- Shows the operator through a window whether a circuit breaker is open or closed, by a sign that doesn't depend on colour.
- Datum: the flag's axis, which lies across the breaker, and the end face of the post that carries it. Left is away from the post.
- Pivot: a shoulder screw, 5.9 mm in diameter, in the post; it leaves 2.3 mm for the flag's thickness and play.
- Window: 33 mm wide and 22.5 high, in front of the axis and level with it, its middle 22 mm left of the post.
- Link: its M4 shoulder screw sits on the flag's post side, 30 mm from the axis, rearward and 32° up when open. Closing pulls it down and turns the flag about 33° in about 40 ms.
- Room: 45 mm round the axis. From 22 mm left of the post on, a large spring stands 9 mm behind the axis.
- Indoors, up to 40 °C; 2,000 a year.

Two signs have to take turns in one window, so the flag has two faces, set 34° apart, about as far as it turns. One carries a ring for open, the other a bar for closed. Both are 14 mm high, engraved 0.3 mm deep and filled with white paint, so they differ by shape and stand out from their ground. In the ground's own paint such shallow marks would show only by their shadows. The face with the ring is green and the face with the bar is red, because a green face behind the bar could pass for open while the breaker is closed. With its pivot hole plugged, so that paint can't use up the play there, the folded flag is painted green all over, then red on the bar's face, and the white goes into the marks last.

Each face is 23 mm high, just more than the window, and stands 42 mm in front of the axis. Its corners reach √(42² + 11.5²) = 43.5 mm, inside the 45 allowed. Between the faces 1.4 mm stays open, so each can be folded by itself.

They are folded to the left from a flat arm beside the post. That brings them behind the window, and keeps them in front of the large spring. A short tail runs back to the link's screw.

The blank is 2 mm DC01, which bends easily; one laser cuts and engraves it. The pivot hole is reamed to 6 mm, which leaves 0.1 mm on the shoulder screw. The link's screw passes a 4.2 mm hole.

The model, in OpenSCAD:

```openscad
// Position flag, as it stands when open. x runs rearward, y up and z toward the post.
// The flag's axis is x = y = 0; z = 0 is the arm's left face, 2.15 mm left of the post's end face.

$fn = 96;
eps = 0.01;

PLATE_T = 5;
MECH_X = 50;  // from the breaker's middle to the inner face of the plate that carries the post
MECH_OUT = MECH_X + PLATE_T;
STRIP_T = 2;
STRIP_PLAY = 0.15;
STRIP_PIN_D = 6;
FLAG_POST_L = 13;
STRIP_STEP = STRIP_T + STRIP_PLAY;
STRIP_HOLE = 4.2;
ROCKER_POST_L = FLAG_POST_L + STRIP_STEP;
FLAG_X = -MECH_OUT - ROCKER_POST_L;  // left face of the flag's arm, from the breaker's middle
FLAG_W = 43.5;
WINDOW_X = -90;
MARK_DEPTH = 0.3;
POSITION_R = 42;
POSITION_STEP = 34;

function radial(radius, angle) = radius * [cos(angle), sin(angle)];
function swung(point, angle) = radial(norm(point), atan2(point.y, point.x) + angle);
function arc(centre, radius, from, to, steps = 24) =
    [for (i = [0 : steps]) centre + radial(radius, from + (to - from) * i / steps)];

pin = radial(30, 32);
fold = POSITION_R - 2 * STRIP_T;
half = 11.5;
corners = [[-fold, half], [-fold, -half]];

// Holes right through the piece, along z.
module hole(d, place = [0, 0]) {
    translate([place.x, place.y, -eps])
        cylinder(d = d, h = STRIP_T + 2 * eps);
}

// A flag's face toward -x, folded from the arm toward -z.
module flag_face(radius, width) {
    bend = [-radius + 2 * STRIP_T, -STRIP_T];
    rotate([90, 0, 0])
        linear_extrude(width, center = true)
            polygon(concat(
                [[8 - radius, STRIP_T]],
                arc(bend, 2 * STRIP_T, 90, 180),
                [[-radius, STRIP_T - FLAG_W], [-radius + STRIP_T, STRIP_T - FLAG_W]],
                arc(bend, STRIP_T, 180, 90),
                [[8 - radius, 0]]
            ));
}

// Cuts a mark into a flag's face, in the middle of its window.
module mark(radius) {
    translate([-radius, 0, WINDOW_X - FLAG_X])
        rotate([0, -90, 0])
            translate([0, 0, -MARK_DEPTH])
                linear_extrude(MARK_DEPTH + eps)
                    children();
}

difference() {
    union() {
        linear_extrude(STRIP_T) {
            polygon(concat(
                [[0, 7]],
                corners,
                [for (corner = corners) swung(corner, POSITION_STEP)],
                [radial(7, POSITION_STEP - 90)]
            ));
            hull() {
                circle(8);
                translate(pin) circle(5);
            }
        }
        for (turn = [0, POSITION_STEP])
            rotate(turn) flag_face(POSITION_R, 2 * half);
    }

    // the marks that it is read by, filled with white paint: a ring on green for open, a bar on red for closed
    mark(POSITION_R)
        difference() {
            circle(7);
            circle(4.5);
        }
    rotate(POSITION_STEP)
        mark(POSITION_R)
            square([2.5, 14], center = true);

    hole(STRIP_PIN_D);
    hole(STRIP_HOLE, pin);
}
```
